- A shaft is driven through two thin spring discs, which give way to offset and tilt. This part joins the discs and must not flex itself.
- Datum: the top of the lower disc's washers. The upper disc's washers begin 10 mm higher.
- Each disc has six 5.3 mm holes on a 68 mm circle, and every second one belongs to this part: 30°, 150° and 270° on the lower disc; 60°, 180° and 300° on the upper.
- The other holes hold M5 screws to the neighbouring hubs. Their heads, 8.5 mm across and 5 mm high, stand into this part's space: from below at 90°, 210° and 330°, from above at 0°, 120° and 240°. The lower ones are tightened from above, with this part in place.
- A shaft with a 32 mm nut stands in the middle. A motor leaves a radius of 50 mm outside. Two M3 screw heads on the lower hub, at 125° and 235°, leave only 42.2 mm, up to 2.2 mm above the datum.
- Peak torque 50 N m, both ways, with no play. Room air.
- Yearly need: 150.

With two discs and six screws each, the difficulty is fitting all the screws between discs only 12 mm apart.

- **Twelve holes on one circle, 30° apart.** Six are M5 threads for the ring's own screws. Six are 11 mm clear holes for the hubs' screw heads. No two screws share a place.
- **Clear holes right through.** A key reaches the lower screws from above, and no pocket has to be milled.
- **82 mm outside, 54 mm inside.** The 14 mm wide band leaves 1.5 mm of metal beside each clear hole and 6.6 mm between neighbouring ones. The bore clears the nut by 11 mm a side.
- **Friction carries the torque.** An M5 screw of class 10.9 at 7 N m, too much for 8.8 or common stainless, clamps with about 7/(0.2 × 0.005) = 7 kN. Three of them hold 3 × 7,000 × 0.13 × 0.034 = 93 N m, against a 50 N m peak, so nothing works loose in the holes.

Turned and parted from 6061 tube, faced to length, drilled, tapped and anodised.

CAD program (build123d, mm):

```python
"""Outer coupling ring."""

import math
from collections import namedtuple
from build123d import *

BURR = 0.2
VENT_D = 2  # cross hole of a vented spacer; this ring has none
Reducer = namedtuple("Reducer", "od flange pcd m body depth out length bore shaft out_d out_pcd out_n in_d in_pcd")
REACH_REDUCER = Reducer(95, 8, 84, 3, 74, 25.5, 19, 51.5, 21, 26, 62, 46, 8, 34, 27.5)  # hollow strain wave unit, size 20
TURRET_Z = 326
HUB_Z = TURRET_Z + REACH_REDUCER.out
HUB_H = 24
Coupling = namedtuple("Coupling", "pcd z")  # z: the face on which it stands
OUTER_COUPLING = Coupling(68, HUB_Z + HUB_H)
COUPLING_RING_T = 10
COUPLING_RING_W = 14
HEAD_ROOM = 11
TO_DRIVE, TO_RING_BELOW, TO_RING_ABOVE, TO_SHAFT = 90, 30, 60, 0  # angle of the first of the three screws that hold a disc to each neighbour
DOWN = (Align.CENTER, Align.CENTER, Align.MAX)


def polar(r, angle, x=0):
    return x + r * math.cos(math.radians(angle)), r * math.sin(math.radians(angle))


def circle_of(pcd, count, start=0, x=0):
    return [polar(pcd / 2, start + 360 * k / count, x) for k in range(count)]


def trio(coupling, start):
    return circle_of(coupling.pcd, 3, start)


def facing(angle, *points):
    """Places on an upright face that looks along that angle about z; their y is up."""
    return [Pos(*point) * Rot(0, 0, angle + 90) * Rot(90, 0, 0) for point in points]


def radial(angle, r, z):
    return facing(angle, (*polar(r, angle), z))[0]


def section(*corners):
    """The half section of a turned piece, from corners (diameter, z) or (diameter, z, chamfer)."""
    with BuildSketch(Plane.XZ) as half:
        with BuildLine():
            Polyline(*[(d / 2, z) for d, z, *_ in corners], close=True)
        make_face()
        for d, z, *broken in corners:
            if broken:
                chamfer(half.vertices().sort_by_distance((d / 2, z, 0))[0], broken[0])
    return half.sketch


def drill(d, depth):
    Cylinder(d / 2, depth, align=DOWN, mode=Mode.SUBTRACT)


def spacer(d, bore, height, vented=False):
    with BuildPart() as part:
        revolve(section((bore, 0, BURR), (d, 0, BURR), (d, height, BURR), (bore, height, BURR)))
        if vented:
            with Locations(radial(90, d / 2, height / 2)):
                drill(VENT_D, d / 2)
    return part.part


coupling = OUTER_COUPLING

with BuildPart() as ring:
    add(spacer(coupling.pcd + COUPLING_RING_W, coupling.pcd - COUPLING_RING_W, COUPLING_RING_T))
    with Locations(trio(coupling, TO_RING_BELOW) + trio(coupling, TO_RING_ABOVE)):
        Hole(5 / 2)
    with Locations(trio(coupling, TO_DRIVE) + trio(coupling, TO_SHAFT)):
        Hole(HEAD_ROOM / 2)

result = ring.part
```
